- Separates a transformer's 230 V winding from the low-voltage winding outside it, whose ends a user can touch.
- Datum: the middle of the core's tongue, which is 50 × 75 mm.
- The mains winding is already in place. Its outside measures 70 × 95 mm with corners of 10 mm radius, and it is 69 mm long.
- The core's window is 75 mm long and reaches 25 mm out from the tongue. The mains winding fills the first 10 mm.
- The outer windings need 10.5 mm of that depth, and are also 69 mm long.
- They are wound tightly on top of the barrier, in strip carrying up to 90 A, and the whole coil is then varnished.
- It runs warm for minutes at a time.
- 100 a year.

Of the window's 25 mm, the windings leave 4.5 mm. I use 1.5 mm of it for the barrier, and keep the other 3 mm free so that the finished coil slides into the core.

The barrier is aramid paper, wound in layers straight onto the mains winding. Many layers mean that a flaw in one is covered by the next. Wound in place, it follows the rounded corners and leaves no gap under the heavy strip, which a ready-made sleeve would. The paper stands the heat and soaks up the varnish.

The weak point is the path round the ends, so the barrier is 74.6 mm long and almost fills the window. It passes the windings by 2.8 mm at each end. Along the surface, from one winding to the other, that makes 2.8 + 1.5 + 2.8 = 7.1 mm.

The model, in OpenSCAD:

```openscad
// Winding barrier.

$fn = 96;

TONGUE = 50;
CORE_STACK = 75;
FORMER_WALL = 2;
BUILDS = [FORMER_WALL, 10, 11.5, 17, 22];  // from the tongue: primary, barrier, 10 V winding, 20 V winding

WINDOW = 1.5 * TONGUE;

layer = 1;
length = WINDOW - 0.4;

// The outline that lies build outside the core's tongue.
module round_tongue(build) {
    offset(r = build)
        square([TONGUE, CORE_STACK], center = true);
}

linear_extrude(height = length, center = true)
    difference() {
        round_tongue(BUILDS[layer + 1]);
        round_tongue(BUILDS[layer]);
    }
```
